- Two of these bridge the top frame of a robot stand and carry the robot's foot between them.
- Neighbours at the ends: side rails with inner faces 260 mm apart. Each has two slots, 40 mm apart and 8.2 mm wide, behind lips 4.3 mm thick. Holes of 7 mm through the side rails, on a 40 mm square about this rail's centre line, give a key access from outside.
- Neighbour on top: two M8 foot bolts, 60 mm either side of the rail's middle, held by nuts in a slot 20 mm off its centre line.
- Section, set by the stand's building set: 80 x 80 mm, with four lengthwise bores of 6.8 mm on a 40 mm square.
- An emergency stop puts up to 3.8 kN on a foot bolt and 3.0 kN on an end, up or down.
- It must come off with hand tools.
- Yearly need: 3,000, for shops with coolant mist.

Sawn profile in 6063-T6, 260 mm long, fills the space between the side rails. The top slot takes the foot's nuts as it is, so only the ends need work.

The section's own 6.8 mm bores suit an M8 thread, and they line up with the key holes in the side rails. I tap all four at each end, 15 mm deep. An M8 x 20 screw goes through a 2.5 mm clamp plate and the 4.3 mm lip, which leaves 13.2 mm in the thread.

The joint holds by friction. Each screw takes 3.0 / 4 = 0.75 kN across its axis. The foot bolts sit 20 mm off the centre line, so they also twist each end with 3.0 x 20 = 60 N m. On four screws 28.3 mm from the centre that adds 60 / (4 x 28.3) = 0.53 kN each, at 45° to the first load on the worst-placed ones. Those take 1.19 kN in all, which at a friction of 0.15 asks for 7.9 kN of clamping. Over the M8's 36.6 mm² that is 216 MPa, about a third of a class 8.8 screw's yield.

Both ends are alike, so the rail fits either way round. Anodising protects it from coolant.

CAD program (CadQuery, mm):

```python
"""Cross rail, standing on one end: z = 0 is that end, and the rail's middle is at z = 130. Any of its four sides can be the top."""

import math
import cadquery as cq

PITCH = {2.5: 0.45, 3: 0.5, 4: 0.7, 5: 0.8, 6: 1, 8: 1.25}
RAIL, SLOT_PITCH, SLOT_W, SLOT_LIP, SLOT_ROOM, SLOT_DEEP = 80, 40, 8.2, 4.3, 20, 12.5
CROSS_RAIL_L = 260
TIE_BOLT_L = 20
TIE_PLATE_T = 2.5


def polar(r, angle):
    return r * math.cos(math.radians(angle)), r * math.sin(math.radians(angle))


def bolt_circle(pcd, count, start=None):
    """Even places on a circle; they straddle the x axis unless start is given."""
    start = 180 / count if start is None else start
    return [polar(pcd / 2, start + k * 360 / count) for k in range(count)]


def drill(part, face, spots, d, depth):
    """Holes into the part, from a plane that faces out of it."""
    return part.cut(cq.Workplane(face).pushPoints(spots).circle(d / 2).extrude(-depth))


def tap_depths(m, grip):
    """Depth of thread and of core hole for a screw that goes in by grip."""
    return round(grip + 1.6 * PITCH[m], 1), round(grip + 3.3 * PITCH[m], 1)


def tap(part, face, spots, m, grip):
    thread, core = tap_depths(m, grip)
    part = drill(part, face, spots, m, thread)
    return drill(part, face, spots, m - PITCH[m], core)


def upward(z):
    return cq.Plane(origin=(0, 0, z), xDir=(1, 0, 0), normal=(0, 0, 1))


def downward(z):
    """The underside at z; its y is the part's -y."""
    return cq.Plane(origin=(0, 0, z), xDir=(1, 0, 0), normal=(0, 0, -1))


def rail_section():
    """Outline and voids of the profile."""
    half, lip, floor = RAIL / 2, RAIL / 2 - SLOT_LIP, RAIL / 2 - SLOT_DEEP
    flank = [(SLOT_W / 2, half), (SLOT_W / 2, lip), (SLOT_ROOM / 2, lip), (SLOT_ROOM / 2, lip - 3.2), (5, floor)]
    side = [(half - 2, half)]
    for middle in (SLOT_PITCH / 2, -SLOT_PITCH / 2):
        side += [(middle + u, v) for u, v in flank] + [(middle - u, v) for u, v in reversed(flank)]
    side.append((2 - half, half))
    void = [(14, 14), (14, 24), (7.5, 31), (7.5, half - 2.5), (-7.5, half - 2.5), (-7.5, 31), (-14, 24)]
    corner = [(32.5, 32.5), (37.5, 32.5), (37.5, 37.5), (32.5, 37.5)]
    core = [(SLOT_PITCH / 2 + u, SLOT_PITCH / 2 + v) for u, v in bolt_circle(6.8, 12)]
    quarters = lambda points: [[(u * c - v * s, u * s + v * c) for u, v in points] for c, s in ((1, 0), (0, 1), (-1, 0), (0, -1))]
    return sum(quarters(side), []), [sum(quarters(void), []), *quarters(corner), *quarters(core)]


def make_rail(length):
    outline, voids = rail_section()
    section = cq.Workplane("XY").polyline(outline).close()
    for void in voids:
        section = section.polyline(void).close()
    return section.extrude(length)


RAIL_CORES = bolt_circle(SLOT_PITCH * math.sqrt(2), 4)
TIE_BOLT_GRIP = TIE_BOLT_L - TIE_PLATE_T - SLOT_LIP

rail = make_rail(CROSS_RAIL_L)
for face in (downward(0), upward(CROSS_RAIL_L)):
    rail = tap(rail, face, RAIL_CORES, 8, TIE_BOLT_GRIP)

result = rail
```
